Each spray nozzle of a crop-spraying helicopter hangs from a horizontal 20 × 1 mm aluminium arm, and 800 of these holders are needed a year. The nozzle's body belongs directly under the arm, but its 12 mm stem rises 18 mm ahead of the arm's axis, from a flat shoulder 18 mm wide. The stem's M12 × 1 thread runs from 24 to 36 mm above that shoulder and takes a nut 5 mm thick and 16 mm across flats. The holder must grip without drilling or crushing the thin tube, slide along for setting, and stand pesticide and rinsing. Nozzle and hose weigh well under 100 g.

A slit ring grips the tube all round, so the thin wall is neither pierced nor dented at one point. One M3 screw, 17 mm behind the arm's axis, closes the 2.6 mm slit; loosened, the clamp slides along the arm.

Ahead of the tube the body becomes a solid block with a vertical 12.2 mm hole for the stem. The hole leaves 1.9 mm of metal to the tube's bore and 2.9 mm to the front. The block is 28 mm high, so the nut starts at 28 mm and ends at 33 mm, inside the stem's thread. Its flat underside seats the nozzle's shoulder, and 26 mm of width steadies both tube and nozzle.

The loads are small, so 6061 aluminium is enough, anodised against the spray. The outline is one constant section, milled from bar, with holes square to it.

The model, in CadQuery:

```python
"""Nozzle clamp. The origin lies on the arm's axis, x forward, y up and z along the arm; the nozzle's shoulder seats at y = -13."""

import cadquery as cq

SLIT = 2.6
BAR_D = 20
INLET_X = 18
NOZZLE_CLAMP_W = 26
CLEAR = {3: 3.4, 4: 4.5, 5: 5.5, 6: 6.6}

# (x, y, corner radius)
outline = [(27, -13, 1), (27, 15, 2), (-8, 15, 6), (-12, 7, 2.5), (-21, 7, 1), (-21, -7, 1), (-12, -7, 2.5), (-8, -13, 6)]

clamp = (
    cq.Workplane("XY", origin=(0, 0, -NOZZLE_CLAMP_W / 2))
    .polyline([(x, y) for x, y, radius in outline])
    .close()
    .extrude(NOZZLE_CLAMP_W)
)
for x, y, radius in outline:
    clamp = clamp.edges(cq.selectors.NearestToPointSelector((x, y, 0))).fillet(radius)

bore = cq.Workplane("XY", origin=(0, 0, -20)).circle(BAR_D / 2).extrude(40)
slit = cq.Workplane("XY").box(25, SLIT, 40).translate((-12.5, 0, 0))
inlet = cq.Workplane("XZ", origin=(INLET_X, 15, 0)).circle(12.2 / 2).extrude(28)
screw_clearance = cq.Workplane("XZ", origin=(-17, 0, 0)).circle(CLEAR[3] / 2).extrude(-7)
screw_thread = cq.Workplane("XZ", origin=(-17, 0, 0)).circle(3 / 2).extrude(7)

result = clamp.cut(bore).cut(slit).cut(inlet).cut(screw_clearance).cut(screw_thread)
```
